I need a bracket for the rear end of a slide's steel table: it carries one end stop and gets hit by the other. 3,000 a year, and light, since it moves.

Datum: the table's rear face, centre line and underside. The table is 20.6 mm wide and 6.8 mm thick, and can be tapped at the end and underneath. The carried stop is an M6 × 0.5 sleeve, 6.3 mm left of centre and 3.9 mm below the underside. It needs a lock pocket 5 mm deep around it, open to the rear, and is pushed rearward with 1,200 N. The lock has a 7.3 mm eye and a round-ended tongue 4.8 mm wide, which an M2.5 × 8 screw draws down 6 mm from the stop's axis. The other stop's 5.3 mm steel nose strikes your back 0.3 mm left and 1.7 mm up, also with 1,200 N.

There's 9 mm behind the table. Below it the channel is 9.2 mm deep, from 11.5 mm left to 4.5 mm right. A 45° ramp takes 2.1 mm off its lower right corner, and a 3 mm radius rounds the left one. Further right there's a shelf 0.5 mm below the table's underside, its edge rounded to 3 mm. Level with the table, you have 11.5 mm each side of centre. In front of the table's rear face, a fixed block comes within 2.5 mm on the left, up to 4.5 mm from centre.

The carried stop pulls below the joint. With two M3 screws 3 mm above the table's underside, the lever is 6.9 mm and the moment 8.3 Nm, which would prise the bracket off. So a heel reaches 12 mm forward under the table, to the right of the fixed block, and an M2.5 screw from below holds it 8.5 mm ahead of the joint.

The body is 8.5 mm thick, within the 9 mm available. A 1.2 mm ledge under the table squares the part up and lengthens the stop's thread to 8.5 + 1.2 − 5 = 4.7 mm. At 1,200 N that thread sees about 27 MPa in shear. The ledge stays 1.3 mm short of the block.

7075-T6 is light and strong enough for the short threads and struck back. It is milled, then hard-anodised against the steel nose's blows. The threads and the dowel's hole are plugged meanwhile, as the layer would tighten them. A dowel in the front face sets its place sideways.

The model, in CadQuery:

```python
"""Carrier.

x runs to the right, y forward from the table's rear face, z up. The table's centre line lies at x = 16.5, its underside at z = 17.2.
The front stop is the one that the carrier holds.
"""

import math
import cadquery as cq

PITCH = {2: 0.4, 2.5: 0.45, 3: 0.5, 4: 0.7}
OVERRUN = {size: 4 * pitch for size, pitch in PITCH.items()}  # a blind thread past its screw's tip: the tap's lead, and the screw's tolerance
CLEAR = {2: 2.4, 2.5: 2.8, 3: 3.4, 4: 4.3}
CAP_BORE = {2.5: (4.7, 2.7), 3: (6, 3.1)}  # counterbore diameter and depth
DOWEL_L = 6
DOWEL_PILOT = 2.3
DOWEL_DEPTH = 3.9
DOWEL_TIGHT = 2.48
LEAD = 0.3
DRILL_POINT, MILLED_R = 118, 1.6
EDGE_R = 0.3
GUIDE_X = 16.5
CHANNEL_STEP_X = 21
SHELF_R = 3
TABLE_BOTTOM = 17.2
CARRIER_JOINT_Z = 20.2
CARRIER_SCREWS = [(GUIDE_X + s * 5.5, CARRIER_JOINT_Z) for s in (-1, 1)]
CARRIER_DOWEL_AT = (GUIDE_X, CARRIER_JOINT_Z)
HEEL_SCREW_AT, HEEL_SCREW_L, HEEL_SCREW_ENTRY = (17, 8.5), 8, 3  # (x, y) of the M2.5 screw from below
FRONT_STOP_AT = (10.2, 13.3)
FRONT_CLAMP_ANGLE = -9.5
SLEEVE_D = 6
CLAMP_ARM = 6
CLAMP_EYE_D = 7.5
CLAMP_W = 5
CLAMP_PROUD = 0.2
CLAMP_ROOT_R = 0.6
CLAMP_POCKET_DEPTH = 5
CLAMP_HEAD_H = 1.8
CLAMP_SCREW_L = 8
CLAMP_TAP_DEPTH = CLAMP_HEAD_H - CLAMP_PROUD + CLAMP_SCREW_L + OVERRUN[2.5]  # from the carrier's rear face
CARRIER_L, CARRIER_HALF, CARRIER_TOP = 8.5, 11.1, 23.5
CARRIER_LEFT, CARRIER_BOTTOM, CARRIER_RAMP_X, CARRIER_R, CARRIER_WAIST = 5.8, 8.8, 18.7, 3.1, (14.8, 16)
CARRIER_PLAY, CARRIER_SCREW_BORE, CARRIER_SCREW_LEAD = 0.5, 5.7, 0.2
CARRIER_LEDGE_L = 1.2  # it lies under the table, clocks the carrier and lengthens the stop's thread
HEEL_L, HEEL_LEFT, HEEL_RIGHT, HEEL_BOTTOM, HEEL_R = 12, 13.6, 20.3, 9.8, 2  # screwed under the table, it takes the moment of the front stop's knock
HEEL_SEAT_Z = TABLE_BOTTOM + HEEL_SCREW_ENTRY - HEEL_SCREW_L
SCALLOP, SCALLOP_DEPTH = [(0.5, 11.7, MILLED_R), (6.5, 16.7, MILLED_R), (6.5, 19, MILLED_R), (0.5, 24, MILLED_R)], 0.8
REARWARD = 90  # turns about x
FORWARD = -90
DOWNWARD = 180


def tan(degrees):
    return math.tan(math.radians(degrees))


def across(y):
    """The cross-section plane at y; a positive extrusion runs rearward."""
    return cq.Workplane("XZ", origin=(0, y, 0))


def placed(tool, at, way):
    """The tool with its mouth at a point, facing the given way."""
    return tool.rotate((0, 0, 0), (1, 0, 0), way).translate(at)


def outline(corners):
    """A polygon with a radius at each corner."""
    shape = cq.Sketch().polygon([corner[:2] for corner in corners + corners[:1]])
    for x, z, radius in corners:
        if radius:
            shape = shape.vertices(cq.NearestToPointSelector((x, z, 0))).fillet(radius).reset()
    return shape


def turned(profile):
    """A solid of revolution about z from its (radius, z) profile."""
    return cq.Workplane("XZ").polyline(profile).close().revolve(360, (0, 0, 0), (0, 1, 0))


def hole(*steps, lead=0, point=False):
    """What a stepped hole takes away: (diameter, depth) from the mouth inward, with a lead-in and a drill point."""
    radius = steps[0][0] / 2
    profile, above = [(0, 0), (radius + lead, 0)], lead
    for k, (diameter, depth) in enumerate(steps):
        if k or lead:
            profile.append((diameter / 2, -above))
        profile.append((diameter / 2, -depth))
        above = depth
    return turned(profile + [(0, -above - point * steps[-1][0] / 2 / tan(DRILL_POINT / 2))])


def drill_depth(size, thread):
    """A blind tapped hole is drilled three pitches deeper than its thread."""
    return thread + 3 * PITCH[size]


def tapped(size, depth):
    return hole((size, depth), (size - PITCH[size], drill_depth(size, depth)), point=True)


def dowel_hole(diameter):
    """A reamed hole's pilot goes further than the reamer."""
    return hole((diameter, DOWEL_L / 2), (DOWEL_PILOT, DOWEL_DEPTH), lead=LEAD, point=True)


def clamp_pocket():
    """A clamp's pocket: an eye round the stop, and a tongue along +x."""
    tongue = cq.Workplane("XY").center(CLAMP_ARM / 2, 0).slot2D(CLAMP_ARM + CLAMP_W, CLAMP_W).extrude(-CLAMP_POCKET_DEPTH)
    return (
        cq.Workplane("XY")
        .circle(CLAMP_EYE_D / 2)
        .extrude(-CLAMP_POCKET_DEPTH)
        .union(tongue)
        .edges("|Z")
        .edges("<X")
        .fillet(CLAMP_ROOT_R)
    )


def stop_seat(through, screw_hole):
    """What a stop, its clamp and the clamp's screw take out of a wall, from its rear face."""
    return clamp_pocket().union(hole((SLEEVE_D, through))).union(screw_hole.translate((CLAMP_ARM, 0, 0)))


def carrier_section():
    left, right, side = GUIDE_X - CARRIER_HALF, GUIDE_X + CARRIER_HALF, CHANNEL_STEP_X - CARRIER_PLAY
    return outline([(left, CARRIER_TOP, EDGE_R), (left, CARRIER_WAIST[1], 1), (CARRIER_LEFT, CARRIER_WAIST[0], 3), (CARRIER_LEFT, CARRIER_BOTTOM, CARRIER_R),
                    (CARRIER_RAMP_X, CARRIER_BOTTOM, EDGE_R), (side, CARRIER_BOTTOM + side - CARRIER_RAMP_X, 1.5), (side, TABLE_BOTTOM, SHELF_R + CARRIER_PLAY),
                    (right, TABLE_BOTTOM, 1.2), (right, CARRIER_TOP, EDGE_R)])


def heel_section():
    return outline([(HEEL_LEFT, TABLE_BOTTOM, 0), (HEEL_LEFT, HEEL_BOTTOM, EDGE_R), (HEEL_RIGHT, HEEL_BOTTOM, HEEL_R), (HEEL_RIGHT, TABLE_BOTTOM, 0)])


rear = -CARRIER_L
ledge = (
    across(0)
    .placeSketch(carrier_section())
    .extrude(-CARRIER_LEDGE_L)
    .intersect(cq.Workplane("XY").box(HEEL_RIGHT, CARRIER_LEDGE_L, TABLE_BOTTOM, centered=False))
)
heel = across(0).placeSketch(heel_section()).extrude(-HEEL_L)
carrier = across(0).placeSketch(carrier_section()).extrude(CARRIER_L).union(ledge).union(heel)
carrier = carrier.cut(across(rear).placeSketch(outline(SCALLOP)).extrude(-SCALLOP_DEPTH))

seat = stop_seat(CARRIER_L + CARRIER_LEDGE_L, tapped(2.5, CLAMP_TAP_DEPTH)).rotate((0, 0, 0), (0, 0, 1), FRONT_CLAMP_ANGLE)
carrier = carrier.cut(placed(seat, (FRONT_STOP_AT[0], rear, FRONT_STOP_AT[1]), REARWARD))

screw_hole = hole((CARRIER_SCREW_BORE, CAP_BORE[3][1]), (CLEAR[3], CARRIER_L), lead=CARRIER_SCREW_LEAD)
for x, z in CARRIER_SCREWS:
    carrier = carrier.cut(placed(screw_hole, (x, rear, z), REARWARD))

carrier = carrier.cut(placed(dowel_hole(DOWEL_TIGHT), (CARRIER_DOWEL_AT[0], 0, CARRIER_DOWEL_AT[1]), FORWARD))

heel_hole = hole((CAP_BORE[2.5][0], HEEL_SEAT_Z - HEEL_BOTTOM), (CLEAR[2.5], TABLE_BOTTOM - HEEL_BOTTOM))
carrier = carrier.cut(placed(heel_hole, (*HEEL_SCREW_AT, HEEL_BOTTOM), DOWNWARD))

result = carrier
```
